A construction toy needs a small piece that turns a row of 15 mm square pieces by 15 degrees, at the tip of a crane's boom and at the front of a cab roof. The neighbour on one face brings a headed stud: head 4 mm, neck 2.9 mm, 3 mm high. The neighbour on the other face brings a matching groove, 3.92 mm round with a 3 mm mouth, its centre 2 mm deep. Both sit in the middle of their faces, and the stud's neighbour slides on along the axis of the bend. At the boom's tip 100 g hangs 13 mm beyond one face. 90,000 a year are needed, and the joint should add little length.

The piece answers a stud with a groove and a groove with a stud, so it drops into any row. Its thinnest edge sets the length. I let the two faces meet at a line 23 mm from their middles, which leaves 4 mm at the thin edge and about 6 mm at the middle. The groove is 4 mm deep, so some 2 mm of material stays between it and the stud's root.

Even at the far face the load bends it with only 0.98 N x 19 mm = 19 N mm. Wear from building matters more, hence PA6, injection moulded. The groove runs along the bend's axis and along the pull, and the parting passes through the stud.

Pockets on both sides of the groove, open at the grooved face, keep the thick side from sinking. They leave end walls of 1.5 mm and a roof of 1.6 to 2.3 mm under the sloping face. The end walls shut the pockets in along the pull, so the mould needs a slide that forms them and draws out square to the grooved face before the piece is ejected.

The part in FreeCAD (millimetres):

```python
"""Wedge 15."""

import math

import FreeCAD as App
import Part
from FreeCAD import Vector

GRID = 15
HALF = GRID / 2
AXLE = 4  # axles, rods and stud heads
TIGHT = 3.92  # grooves, and bores that grip; like the stud, it needs tools tuned to 0.03
NECK, MOUTH = 2.9, 3
STUD_HIGH, GROOVE_AT = 3, 2
WEDGE_RADIUS = {15: 23, 30: 16.5}  # from a wedge's apex to the middle of its faces
Y = Vector(0, 1, 0)
Z = Vector(0, 0, 1)
SIDES = (-1, 1)  # near, far


def sin(degrees):
    return math.sin(math.radians(degrees))


def cos(degrees):
    return math.cos(math.radians(degrees))


def outline(*corners):
    """A closed figure through its corners, given as x and z."""
    points = [Vector(x, 0, z) for x, z in corners]
    return Part.Face(Part.makePolygon(points + points[:1]))


def extrude_both(face, amount):
    """A figure on the XZ plane, extruded by the amount each way along y."""
    return face.translated(Y * -amount).extrude(Y * (2 * amount))


def stud():
    """The kit's stud on z = 0. It has the groove's section both ways, so it enters in either."""
    neck, head = NECK / 2, AXLE / 2
    neck_top = GROOVE_AT - math.sqrt(head**2 - neck**2)
    flat = math.sqrt(head**2 - (STUD_HIGH - GROOVE_AT)**2)
    foot = Part.makePolygon([
        Vector(-neck, 0, neck_top),
        Vector(-neck, 0, -0.2),
        Vector(neck, 0, -0.2),
        Vector(neck, 0, neck_top),
    ])
    right = Part.Arc(Vector(neck, 0, neck_top), Vector(head, 0, GROOVE_AT), Vector(flat, 0, STUD_HIGH))
    top = Part.LineSegment(Vector(flat, 0, STUD_HIGH), Vector(-flat, 0, STUD_HIGH))
    left = Part.Arc(Vector(-flat, 0, STUD_HIGH), Vector(-head, 0, GROOVE_AT), Vector(-neck, 0, neck_top))
    section = Part.Face(Part.Wire(foot.Edges + [right.toShape(), top.toShape(), left.toShape()]))
    along_y = extrude_both(section, AXLE)
    return along_y.common(along_y.rotated(Vector(0, 0, 0), Z, 90))


def groove(length):
    """The room of the kit's groove, along y, over z = 0."""
    mouth = MOUTH / 2
    mouth_top = GROOVE_AT - math.sqrt((TIGHT / 2)**2 - mouth**2)
    sides = Part.makePolygon([
        Vector(-mouth, 0, mouth_top),
        Vector(-mouth, 0, -GROOVE_AT),
        Vector(mouth, 0, -GROOVE_AT),
        Vector(mouth, 0, mouth_top),
    ])
    bore = Part.Arc(
        Vector(mouth, 0, mouth_top),
        Vector(0, 0, GROOVE_AT + TIGHT / 2),
        Vector(-mouth, 0, mouth_top),
    )
    section = Part.Face(Part.Wire(sides.Edges + [bore.toShape()]))
    return extrude_both(section, length / 2)


def wedge_cores(angle):
    """The hollows on both sides of a wedge's groove."""
    radius, slope = WEDGE_RADIUS[angle], math.tan(math.radians(angle))
    inner, thin, thick = AXLE / 2 + 0.9, (radius - HALF) / cos(angle) - radius + 1.2, HALF - 1.3
    high = (radius + inner) * slope - 1.7
    hollows = [
        outline((inner, 0), (thick, 0), (thick - high * math.tan(math.radians(angle / 2)), high), (inner, high)),
        outline((thin, 0), (-inner, 0), (-inner, (radius - inner) * slope - 1.7), (thin, (radius + thin) * slope - 1.7)),
    ]
    return [extrude_both(hollow, HALF - 1.5) for hollow in hollows]


angle = 15

radius = WEDGE_RADIUS[angle]
far = [((radius + s * HALF) * cos(angle) - radius, (radius + s * HALF) * sin(angle)) for s in SIDES]
wedge = extrude_both(outline(((radius - HALF) / cos(angle) - radius, 0), (HALF, 0), far[1], far[0]), HALF)
wedge = wedge.cut(groove(GRID))
for core in wedge_cores(angle):
    wedge = wedge.cut(core)

# From a wedge's grooved face to its studded one
wedge = wedge.fuse(stud().rotated(Vector(-radius, 0, 0), Y, -angle))

result = wedge.removeSplitter()
Part.show(result)
```
